- Closes the front end of a router's top beam and carries the upper track of a sliding door.
- Datum: the middle of the beam's top edge; inward means toward the machine's centre.
- Beam: tube 203.2 wide, 177.8 high, outer corners about 19 mm. The piece is welded to its end.
- Track: 50.8 mm square, its underside 70 mm below the datum, from 477 mm inward to 180 mm outward. It lies flat against the front.
- Four M6 screws hold the track from behind, at 405, 275 and 145 mm inward and 145 mm outward, 38 mm below the datum.
- The track must be set up or down by 4 mm to suit the door.
- A person leaning on the shut door puts up to 250 N on the track, square to it, 444 mm inward.
- Left and right are needed: 50 pieces a year.

One flat plate can be both lid and bracket. It is laser-cut from 9.53 mm steel: a panel the size of the beam's end, with a 50.8 mm high arm across it, 656.5 mm long, that backs the track over its full length. Being flat, the same piece turned round serves the other side.

Below the arm the panel flares out 50 mm on each side, which shortens the free arm. From there to the roller is 293 mm. The bare arm is weakest at the slot beside the flare, where about 44 mm of its height is left: 250 x 296 / 666 mm³ = 111 MPa, under half the steel's 235 MPa, and the track screwed to it stiffens it further.

The four screw holes are upright slots, 15.5 x 7.5 mm, which give the 4 mm of setting each way. The laser cuts them with the outline, so the cap needs no drilling.

The part in build123d (millimetres):

```python
"""Beam front cap. Closes the top beam, and flares into the arm that carries the upper door track."""

from build123d import *

PLATE_10 = 9.53
LOOSE = {5: 6.5, 6: 7.5, 10: 12.5}  # holes in sheet that is screwed to a weldment
FRAME_TOP = 1900
LEG_X = 1000
LEG_W = 152.4
FRAME_WALL = 9.525
INNER_X = LEG_X - LEG_W / 2
BEAM_W = 203.2
BEAM_H = 177.8
BEAM_X = INNER_X + BEAM_W / 2
CAP_FLARE = 50
DOOR_BUMPER = (30, 10, 15)
TRACK = 50.8
ROLLER_D = 35
PROFILE = 40
DOOR_W = 600
DOOR_GAP = 1
STILE_XS = (DOOR_GAP + PROFILE / 2, DOOR_GAP + DOOR_W - PROFILE / 2)
UPPER_TRACK_XS, UPPER_TRACK_Z, TRACK_SCREW_XS, TRACK_SCREW_Z = (STILE_XS[1] - ROLLER_D / 2 - DOOR_BUMPER[2], 1205), 1830, (620, 750, 880, 1170), 1862
TRACK_ADJUST = 4  # the upper tracks are set up or down to suit the doors


def track_slots(spots):
    with Locations(*spots):
        SlotOverall(LOOSE[6] + 2 * TRACK_ADJUST, LOOSE[6], rotation=90, mode=Mode.SUBTRACT)


def span(x0, x1, y0, y1, radius=0, mode=Mode.ADD):
    with Locations(((x0 + x1) / 2, (y0 + y1) / 2)):
        if radius:
            RectangleRounded(abs(x1 - x0), abs(y1 - y0), radius, mode=mode)
        else:
            Rectangle(abs(x1 - x0), abs(y1 - y0), mode=mode)


def outline(*corners, mode=Mode.ADD):
    area = sum(a[0] * b[1] - b[0] * a[1] for a, b in zip(corners, corners[1:] + corners[:1]))
    Polygon(*(corners if area > 0 else corners[::-1]), align=None, mode=mode)


low, half, corner = UPPER_TRACK_Z - FRAME_TOP, BEAM_W / 2, 2 * FRAME_WALL
with BuildPart() as cap:
    with BuildSketch():
        span(-half, half, -BEAM_H, 0, corner)
        outline((-half, corner - BEAM_H), (half, corner - BEAM_H), (half + CAP_FLARE, low), (-half - CAP_FLARE, low))
        span(UPPER_TRACK_XS[0] - BEAM_X, UPPER_TRACK_XS[1] - BEAM_X, low, low + TRACK, 3)
        track_slots([(x - BEAM_X, TRACK_SCREW_Z - FRAME_TOP) for x in TRACK_SCREW_XS])
    extrude(amount=PLATE_10)

result = cap.part
```
